This piece joins the hinge that lifts a robot arm sideways to the axis on which it swings forward. Datum: middle of the lift axis; x along it, y up, z toward the swing bearings.

- Hinge: two side plates at |x| = 34 to 43. Their edges lie 21 mm from the lift axis, facing 45° down and toward the bearings, and run 55 mm up the slope. M3 pilots at x = ±39.5, 9, 30 and 45 up the slope; tapered sockets at x = ±38.5, 16 and 39 up.
- A yoke turns between the plates: keep the first 30 mm of slope free there. Inside the plate at +x the servo's link turns on a pivot 30 mm up the slope and 21 mm in from the edge; its eye has a radius of 10.3 mm.
- Swing axis: y = 21.2. Bushes and rotor follow each other from z = 58.5 to 161. The bushes have 20.2 mm square holes with bevelled corners, and so has the rotor at z = 93 to 103; from there to z = 147.5 its two halves clamp a 20 mm square. An M3 screw closes the far end. The cradle that holds the bearings stands still, from z = 61 on.
- A cover rests at y = 31.2, z = 47 to 58.5, with M3 screws at x = ±9, z = 53.
- Stall loads: 10.5 N m about the lift axis, 14.7 about the swing axis.
- 60 a year, indoors.

One piece has to turn a pair of sloping plates into a horizontal shaft. I print it solid in PLA, lying on a face of the neck, so that bending pulls along the layers.

The neck is 20 mm square with 2 mm bevels, 0.1 mm clear a side in the bushes; the rotor clamps it without play. Lift stall bends it to about 10,500 / (20³ / 6) = 7.9 MPa, and swing stall shears it to 14,700 / (0.208 × 20³) = 8.8 MPa.

The saddle plate is 10 mm thick and lies on both edges. Its middle starts 30 mm up the slope, past the yoke; only two arms run further down. Between the side plates a 9 mm beam makes the middle 19 mm deep, where the lift torque crosses to the neck. Three screws and two tapered dowels a side hold it.

A 34 mm wide root joins plate and neck. It stops at z = 58.5, against the first bush, and its flat top takes the cover's two screws.

CAD program (build123d, mm):

```python
"""Shoulder saddle. Its square neck is the swing axis."""

import math
from build123d import *

M3_CLEAR = 3.4
M3_PILOT = 2.5
M3_SINK = 6.4
GAP = 0.3
DOWEL_D, DOWEL_TIP, DOWEL_H, PUSH_FIT = 4.4, 3.6, 2.5, 0.1  # printed tapered dowels locate the screwed joints
CRADLE_W = 100
SQUARE, SQUARE_BEVEL, BUSH_FLANGE = 20, 2, 2.5  # the neck is square, and runs in two bushes
SHOULDER_OUT = 111  # from the cradle's middle to the lift axis
LEAN, ANCHOR = 45, 30  # side plates slope up and toward the bearings; the link's pivot lies along them, level with the neck
PLATE_IN = 34
PLATE_T = 9
PLATE_R = 21
PLATE_END = 55
SADDLE_T, SADDLE_START, EDGE_X, EDGE_SCREWS, EDGE_DOWELS = 6, 30, 39.5, (9, 30, 45), (16, 39)
SHOULDER_SADDLE_T = 10  # used here in place of SADDLE_T, for the lift's torque
PX = (1, 0, 0)
PY = (0, 1, 0)
PZ = (0, 0, 1)
ADD = Mode.ADD
CUT = Mode.SUBTRACT


def polar(r, angle, about=(0, 0)):
    return about[0] + r * math.cos(math.radians(angle)), about[1] + r * math.sin(math.radians(angle))


def bearing_of(p, q):
    """The angle of the line from p to q."""
    return math.degrees(math.atan2(q[1] - p[1], q[0] - p[0]))


def turned(p, angle):
    return polar(math.hypot(*p), bearing_of((0, 0), p) + angle)


def slant(along, across):
    """(y, z) of a place on a side plate."""
    return turned((along, across), LEAN)


def spot(frame, *p):
    return (frame * Pos(*p)).position


def way_in(frame, way):
    return spot(frame, *way) - frame.position


def facing(at, z, x=None):
    return Location(Plane(tuple(at), x_dir=x, z_dir=tuple(z)))


PLATE_OUT = PLATE_IN + PLATE_T
NECK_Y, NECK_Z = slant(ANCHOR, 0)[0], SHOULDER_OUT - CRADLE_W / 2
NECK_END = NECK_Z + CRADLE_W - 0.2
NECK_TOP = NECK_Y + SQUARE / 2
NECK_SCREW = [((0, NECK_Y, NECK_Z + CRADLE_W + 3), PZ)]
CAP_SCREWS = [((x, NECK_TOP + 8, 53), PY) for x in (-9, 9)]
SADDLE_DOWELS = {side: [((side * (PLATE_IN + PLATE_T / 2), *slant(a, PLATE_R)), (0, *slant(0, -1))) for a in EDGE_DOWELS] for side in (1, -1)}


def edge_screws(places, sides=(1, -1), thick=SADDLE_T):
    return [((side * EDGE_X, *slant(a, PLATE_R + thick)), (0, *slant(0, 1))) for side in sides for a in places]


def outline(points):
    """A polygon; a third number rounds that corner."""
    area = sum(p[0] * q[1] - q[0] * p[1] for p, q in zip(points, points[1:] + points[:1]))
    with BuildSketch() as s:
        Polygon(*[p[:2] for p in (points if area > 0 else points[::-1])], align=None)
        for p in points:
            if len(p) > 2:
                fillet(s.vertices().sort_by_distance((*p[:2], 0))[0], p[2])
    return s.sketch


def neck_square(play=0.0):
    s, b = SQUARE / 2 + play, SQUARE / 2 + play - SQUARE_BEVEL
    return outline([turned(p, 90 * k) for k in range(4) for p in ((s, b), (b, s))])


def prism(axis, start, end, sketch, mode=ADD, frame=Location()):
    """Extrudes a sketch along an axis; its two coordinates are the other axes, in order."""
    start, end = sorted((start, end))
    plane, way = {"X": (Plane.YZ.offset(start), PX), "Y": (Plane.XZ.offset(-start), PY), "Z": (Plane.XY.offset(start), PZ)}[axis]
    return extrude(frame * (plane * sketch), amount=end - start, dir=way_in(frame, way), mode=mode)


def block(x, y, z, mode=ADD, frame=Location()):
    with Locations(frame * Pos(sum(x) / 2, sum(y) / 2, sum(z) / 2)):
        Box(abs(x[1] - x[0]), abs(y[1] - y[0]), abs(z[1] - z[0]), mode=mode)


def pegs(rows, d, start, end, mode=CUT, frame=Location()):
    """Cylinders along each row's way, from start to end (negative: into the work)."""
    with Locations(*[frame * facing(*row) * Pos(0, 0, (start + end) / 2) for row in rows]):
        Cylinder(d / 2, abs(end - start), mode=mode)


def pilots(rows, length, d=M3_PILOT, frame=Location()):
    """Pilot holes for thread-forming screws of that length."""
    pegs(rows, d, 0, -length - 1, frame=frame)


def clearances(rows, depth, sink=0, d=M3_CLEAR, frame=Location()):
    pegs(rows, d, 1, -depth, frame=frame)
    if sink:
        pegs(rows, M3_SINK, 0, sink, frame=frame)


def dowels(rows, mode=ADD, frame=Location()):
    """Tapered dowels, or the sockets that take them."""
    play, more = (PUSH_FIT, GAP) if mode == CUT else (0, 0)
    with Locations(*[frame * facing(*row) * Pos(0, 0, (DOWEL_H + more) / 2) for row in rows]):
        Cone(DOWEL_D / 2 + play, DOWEL_TIP / 2 + play, DOWEL_H + more, mode=mode)


def rim(part, axis, *ends):
    """The edges of a part's end faces along an axis."""
    return [e for k in ends for face in part.faces().filter_by(axis).group_by(axis)[k] for e in face.outer_wire().edges()]


def saddle(end_low, end_high, thick=SADDLE_T):
    """The plate that lies on the two side plates' edges; its middle starts late, to clear the yoke."""
    top = PLATE_R + thick
    prism("X", -PLATE_OUT, PLATE_OUT, outline([slant(SADDLE_START, PLATE_R), end_low, end_high, slant(SADDLE_START, top)]))
    for side in (1, -1):
        prism("X", side * PLATE_IN, side * PLATE_OUT, outline([(*slant(4, PLATE_R), 1.5), slant(SADDLE_START, PLATE_R),
                                                               slant(SADDLE_START, top), (*slant(4, top), 1.5)]))
        dowels(SADDLE_DOWELS[side])


collar = NECK_Z - BUSH_FLANGE
with BuildPart() as part:
    saddle(slant(PLATE_END, PLATE_R), slant(PLATE_END, PLATE_R + SHOULDER_SADDLE_T), SHOULDER_SADDLE_T)
    block((-PLATE_OUT, PLATE_OUT), (0, NECK_TOP), (collar, NECK_Z), CUT)  # its corner clears the bush and the cradle
    prism("X", -17, 17, outline([slant(SADDLE_START, PLATE_R), (NECK_TOP, 43), (NECK_TOP, collar), (4, collar), (4, 39)]))
    prism("Z", collar, NECK_END, neck_square(), frame=Pos(0, NECK_Y, 0))
    chamfer(rim(part, Axis.Z, -1), 0.8)
    prism("X", GAP - PLATE_IN, PLATE_IN - GAP, outline([slant(SADDLE_START, PLATE_R), (*slant(SADDLE_START + 2, 12), 1.5), (*slant(PLATE_END, 12), 1.5),
                                                        slant(PLATE_END, PLATE_R)]))  # a beam between the side plates takes the lift's torque
    clearances(edge_screws(EDGE_SCREWS, thick=SHOULDER_SADDLE_T), SHOULDER_SADDLE_T)
    pilots(NECK_SCREW + CAP_SCREWS, 16)

result = part.part
```
